- Three of these hold an open frame at a fixed distance behind a motor plate. The frame supports the back of a cover with a wire feeder on it.
- The faces to be joined are parallel and 168 mm apart.
- The motor plate is 15 mm thick and the frame 12 mm. Both have clearance holes for M8 on the same lines, and screws can be reached only from their outer sides.
- The cover's wall runs 18 mm from the nearest hole line. Just behind the motor plate, the round rim of a casting comes within 16.7 mm of the same line.
- Load: about 270 N downward at the frame, shared by the three, and up to three times that in jolts. Cover and feeder weigh about 16 kg, but the feeder hangs some 270 mm behind the frame; the cover is taken as hinged at the motor plate.
- The arm moves fast, so weight counts.
- Indoors; 180 a year.

Screws come from both outer sides, so the simplest stay is a round bar with a thread in each end. It needs sawing, facing square at both ends to 168 mm, drilling and tapping, and nothing else but anodising.

I choose 20 mm bar in 6061-T6. The diameter leaves 6 mm of metal round an M8 thread and keeps 8 mm to the cover's wall and just under 7 mm to the casting's rim. With jolts each stay carries 270 N sideways. Held square at both ends, it bends with 270 x 168 / 2 = 22,700 N mm, and at the tapped end that gives about 30 MPa, which 6061-T6 bears easily. Steel would weigh nearly three times as much and is not needed.

The threads are 17 mm deep at the motor plate and 15 mm at the frame, about twice the screw's diameter, because aluminium threads are weaker than steel ones. The bar stays solid between them.

The part in CadQuery (millimetres):

```python
"""Stay. It lies along x: its end at x = -140 meets the motor plate, and its end at x = 28 the frame."""

import math
import cadquery as cq

PITCH = {3: 0.5, 4: 0.7, 5: 0.8, 6: 1, 8: 1.25, 10: 1.5, 12: 1.75, 16: 2, 20: 2.5}
TAP_DRILL = {3: 2.5, 4: 3.3, 5: 4.2, 6: 5, 8: 6.8, 10: 8.5, 12: 10.2, 16: 14, 20: 17.5}
BULKHEAD_X = -140
PLATE_THICK = 15
HOOP_X, HOOP_THICK = 34, 12
STAY_D = 20


def thread_depth(size, length, grip):
    return math.ceil(length - grip + 1.5 * PITCH[size])


def tapped(body, end, size, length, grip):
    """A blind tapped hole in an end of the body, with the tap drill going on."""
    depth = thread_depth(size, length, grip)
    drill_depth = depth + math.ceil(2.5 * PITCH[size])
    body = body.faces(end).workplane(origin=(0, 0, 0)).hole(TAP_DRILL[size], drill_depth)
    return body.faces(end).workplane(origin=(0, 0, 0)).hole(size, depth)


def make_stay():
    stay = (
        cq.Workplane("YZ", origin=(BULKHEAD_X, 0, 0))
        .circle(STAY_D / 2)
        .extrude(HOOP_X - HOOP_THICK / 2 - BULKHEAD_X)
    )
    stay = tapped(stay, "<X", 8, 30, PLATE_THICK)
    return tapped(stay, ">X", 8, 25, HOOP_THICK)


result = make_stay()
```
